In the base of a robot a ring-shaped wall of 1.5 mm mild steel sheet, about 350 mm across, separates two moving cable bundles. It must stand on feet screwed to the iron floor.

- Each foot carries the wall's lower edge and is joined to it permanently.
- One M6 socket-head screw (head 10 mm across) holds each foot. Its thread is 14 mm from the middle of the wall's thickness, on either side of the wall.
- The screw is driven from above, beside the standing wall, through a 13 mm hole in a shelf that is welded to the wall.
- The load is light: the rubbing of the cables, the weight of their upper runs, which lie on two such shelves, and that of the guide itself.
- Cables pass nearby, so corners must not be sharp.
- Four feet a robot, 2,400 a year.

Mild steel is the natural choice, because the foot is welded to a mild steel wall. It is a laser-cut plate, tumbled, and zinc plated together with the finished guide.

The plate is 28 × 20 mm and 3 mm thick, twice the wall, so the weld does not distort it easily. It reaches 19 mm from the screw towards the wall. That puts the wall's edge fully on the plate, with about 4 mm beyond it for a weld on the far side. Between the screw's head and the wall 8 mm stay free for the near weld.

On the other side the plate ends 9 mm from the screw, enough to support its head. The hole is 6.6 mm, which takes up small errors of the welded ring. The corners have a 3 mm radius. As the plate is symmetrical, one part serves on both sides of the wall.

The model, in OpenSCAD:

```openscad
// Guide foot.

$fn = 96;

clear_m6 = 6.6;
guide_foot = [28, 20];
guide_foot_t = 3;
eps = 0.01;

module oblong(u0, u1, v0, v1, r = 0) {
    offset(r = r)
        translate([u0 + r, v0 + r])
            square([u1 - u0 - 2 * r, v1 - v0 - 2 * r]);
}

module guide_foot_face() {
    length = guide_foot[0];
    width = guide_foot[1];
    difference() {
        oblong(9 - length, 9, -width / 2, width / 2, 3);
        circle(d = clear_m6);
    }
}

linear_extrude(height = guide_foot_t)
    guide_foot_face();
```
